This disc carries the ten blades of a welded fan wheel that turns at 3,450 rpm, and joins them to the hub. The blades hang under the disc; seen from above, the wheel turns clockwise and their outer ends trail. Each blade is 6 mm thick, weighs 0.12 kg and has a tab 30 mm long and 5 mm high, centred 117 mm from the axis square to the blade and 89 mm along it; the hub has a 66.05 mm seat and, above the disc, a 120 mm flange with six M8 threads on a 96 mm circle, and the wheel must lift out through a 370 mm opening. It transmits 15.5 N m running and 35 N m at starting, must run true to the wheel's eye despite the heat of welding, works in oily air, and is needed 120 times a year.

Each blade pulls outward with 0.12 x 361² x 0.147 = 2.3 kN, so low weight helps twice, in the blades and in the disc. I use 5083 aluminium, which welds well and can stay bare in oily air.

The disc is 356 mm across and passes the opening with 7 mm to spare all round. Ten slots of 6.2 x 30.2 mm place the blades, so the wheel needs no jig to set their angle. The slots go right through, though, and blades put in from the wrong face would lean forward, so the upper face must be marked "hub" when the disc is cut. At 8 mm thick, the plate takes the 5 mm tabs and leaves 3 mm above them for weld metal.

Laser cutting makes outline, slots and bolt holes in one setting, but welding will pull the disc. The centre is therefore cut 4 mm small and bored to 66 mm once the wheel is welded, true to its eye. The hub's seat is 0.05 mm larger and is pressed in, which keeps it centred. Six 9 mm holes pass the M8 bolts that hold it. The finished wheel is balanced on its hub.

The model, in FreeCAD:

```python
"""Wheel back plate. Its slots place the blades, which hang below z = 0; the hub's flange lies on the upper face. The bore is turned after welding, true to the wheel's eye."""

import FreeCAD as App
import Part
from FreeCAD import Vector
from math import cos, radians, sin

SLIP = 0.2
WHEEL_D = 356
WHEEL_T = 8
BLADES = 10
BLADE_T = 6
BLADE_OFFSET = 114
BLADE_FROM = 48
BLADE_TO = 130
BLADE_MID = (BLADE_FROM + BLADE_TO) / 2
BLADE_TAB_W = 30
WHEEL_BORE = 66
HUB_CIRCLE = 96
HUB_BOLTS = 6
HUB_BOLT_START = 45
CLEAR = {3: 3.4, 4: 4.5, 5: 5.5, 6: 6.6, 8: 9, 10: 11}


def polar(radius, angle):
    return radius * cos(radians(angle)), radius * sin(radians(angle))


def ring_of(count, circle, start=0):
    return [polar(circle / 2, start + k * 360 / count) for k in range(count)]


def drill(shape, places, d, reach=10):
    """Round holes through all that lies within reach of the XY plane."""
    return shape.cut([Part.makeCylinder(d / 2, 2 * reach, Vector(x, y, -reach)) for x, y in places])


piece = Part.makeCylinder(WHEEL_D / 2, WHEEL_T)

slot_t = BLADE_T + SLIP
slot_w = BLADE_TAB_W + SLIP
slot = Part.makeBox(
    slot_t,
    slot_w,
    WHEEL_T,
    Vector(BLADE_OFFSET + BLADE_T / 2 - slot_t / 2, BLADE_MID - slot_w / 2, 0),
)
piece = piece.cut([slot.rotated(Vector(0, 0, 0), Vector(0, 0, 1), k * 360 / BLADES) for k in range(BLADES)])

piece = drill(piece, [(0, 0)], WHEEL_BORE)
piece = drill(piece, ring_of(HUB_BOLTS, HUB_CIRCLE, HUB_BOLT_START), CLEAR[8])

result = piece
Part.show(result)
```
